- Polar axle of a 132 mm globe.
- Datum: the globe's centre; z along the axle.
- Runs in two ball bearings of 4 mm bore, whose outer faces lie at z = 8 and z = -14. Retaining compound fixes it in the upper one, so that it has no end float; the lower one is left free.
- A felt bush between the bearings rubs on it.
- A pinion with a 4.05 mm bore is held by an M3 set screw, square to the axle, at z = 20.6.
- At each end a hub with a 4.03 mm bore, 14 mm deep, seats on the axle's end at z = ±42. Its M3 set screw slants 30° from square, meets the axle at z = ±36.8 and must draw the hub home.
- Both hubs must face the same way.
- Worst load: 10 N along the axle on the globe's open rim, 66 mm out from the axle. Drive torque 0.08 N m.
- 50 a year.

A push on the globe's open rim decides the steel. Along the axle and 66 mm out from it, 10 N gives 660 N mm / 3.2 mm³, about 205 MPa, at a clip groove 3.2 mm across. Annealed 303 stainless yields at about 240, and it turns well.

The axle is 84 mm long and ground to 3.98 mm, so that it slips through the bearings and no fitting force passes through the balls. Two 0.7 mm grooves take E-clips just outside the bearings, with 0.2 mm of play. Retaining compound in the upper bearing then stops the axle from shifting within it.

Each hub's screw meets a V notch 1 mm deep, whose flanks lie at 30° to the axle. The screw stands square on the outer flank, so tightening it pulls the hub onto the axle's end. The pinion gets a plain flat, 6 mm long. Notches and flat face the same side and are milled in one set-up, which lines up the hubs. Chamfers of 0.4 mm lead the ends into the bearings.

The model, in CadQuery:

```python
"""Spindle. Its notches and its flat face +y, so that both hubs face the same way."""

import math
import cadquery as cq

LEAD_IN = 0.4
SERVO_EAR_Z = 16
SERVO_EAR_T = 2.4
SPLINE_Z = 30.5
SPIN_BEARING = (4, 9, 4, 10.3, 1, 5.6)  # F684ZZ
SLIP = 0.02
SPIN_GEAR_T, PINION_T = 5, 7
PINION_HUB_H = 7
DECK_Z = 7
FRAME_T = 8
TOWER_Z = -13
SPIN_SERVO_Z = DECK_Z - FRAME_T - SERVO_EAR_Z - SERVO_EAR_T
SPIN_GEAR_Z = SPIN_SERVO_Z + SPLINE_Z
PINION_Z = SPIN_GEAR_Z - (PINION_T - SPIN_GEAR_T) / 2
PINION_SCREW_Z = PINION_Z + PINION_T + PINION_HUB_H / 2
SPINDLE_D = SPIN_BEARING[0] - SLIP
SPINDLE_L, SPINDLE_FLAT, SPINDLE_SEAT_L = 84, 1.5, 6
GROOVE_D = 3.2
GROOVE_W = 0.7
CLIP_T = 0.6
END_PLAY = 0.2
GROOVES_Z = [TOWER_Z - SPIN_BEARING[4] - END_PLAY - CLIP_T / 2, DECK_Z + SPIN_BEARING[4] + END_PLAY + CLIP_T / 2]
NOTCH_Z = 35.5
NOTCH_DEPTH = 1
HUB_SCREW_SLANT = 30

flank = 2 * NOTCH_DEPTH / math.tan(math.radians(HUB_SCREW_SLANT))
spindle = cq.Workplane("XY").cylinder(SPINDLE_L, SPINDLE_D / 2).edges("%CIRCLE").chamfer(LEAD_IN)
grooves = (
    cq.Workplane("XZ")
    .pushPoints([(SPINDLE_D / 2, z) for z in GROOVES_Z])
    .rect(SPINDLE_D - GROOVE_D, GROOVE_W)
    .revolve(360, (0, 0, 0), (0, 1, 0))
)
spindle = spindle.cut(grooves)
for z in (-NOTCH_Z, NOTCH_Z):
    notch = (
        cq.Workplane("YZ", origin=(0, SPINDLE_D / 2, z))
        .polyline([(-NOTCH_DEPTH, 0), (NOTCH_DEPTH, -flank), (NOTCH_DEPTH, flank)])
        .close()
        .extrude(SPINDLE_D, both=True)
    )
    spindle = spindle.cut(notch)
flat = (
    cq.Workplane("XY")
    .box(SPINDLE_D, SPINDLE_D, SPINDLE_SEAT_L)
    .translate((0, SPINDLE_FLAT + SPINDLE_D / 2, PINION_SCREW_Z))
)

result = spindle.cut(flat)
```
